Three slings carry the plastic fuel tank of a drone between its two side frames. Design one; 90 are needed a year.

Heights count from the tank's underside.

- Tank: 378 mm wide, flat below, with lower corners of 75 mm radius. A 3 mm foam liner lies between tank and sling.
- Side frames: aluminium sheet, inner faces 388 mm apart. They offer plain metal from 95 to 165 mm up; above that are openings.
- The hull's skin lies 17 mm below the tank at the centreline, and rises by 3° to each side.
- The full tank weighs 82 kg. A hard landing at 8 g puts 2.1 kN on each sling.
- Fuel vapour and damp are present. The sling stays in for the aircraft's life.

The sling hangs the tank from two walls, so I make it a plain U of 5052-H32 strip, 50 mm wide and 2 mm thick, laser-cut and bent. The outside is 388 mm wide to meet both frames. The corners have 80 mm outside radius, which leaves exactly the liner's 3 mm round the tank.

The legs are 160 mm tall and lap the frames by 60 mm. They are bonded there, which needs no holes or screw heads beside the tank. At 2.1 kN each leg takes 1.05 kN: 0.35 MPa over the 60 × 50 mm bond and 11 MPa in the strip.

The flat floor is too thin to work as a beam. Under a full tank it sags and carries the load as a band. Whether it stays within the 12 mm left above the hull at the centreline, and the 6 mm at the ends of the flat, in a hard landing must be tested. After such a landing the slings need a look.

CAD program (OpenSCAD, mm):

```openscad
// Tank sling. y counts up from its own underside, 5 mm below the tank's; z runs along the aircraft.

$fn = 360;

SKIN = 3;
HALF_W = 200;
FRAME_T = 3;
FRAME_Y = HALF_W - SKIN - FRAME_T;  // the side frames' inner faces
STRAP_T = 2;
STRAP_W = 50;
STRAP_R = 80;
STRAP_TOP = 160;
eps = 0.01;

// A trough from y up to top, x to each side, its lower corners rounded by r.
module trough(x, y, r, top) {
    hull() {
        for (side = [-1, 1])
            translate([side * (x - r), y + r]) circle(r);
        translate([-x, y + r]) square([2 * x, top - y - r]);
    }
}

linear_extrude(height = STRAP_W, center = true)
    difference() {
        trough(FRAME_Y, 0, STRAP_R, STRAP_TOP);
        trough(FRAME_Y - STRAP_T, STRAP_T, STRAP_R - STRAP_T, STRAP_TOP + eps);
    }
```
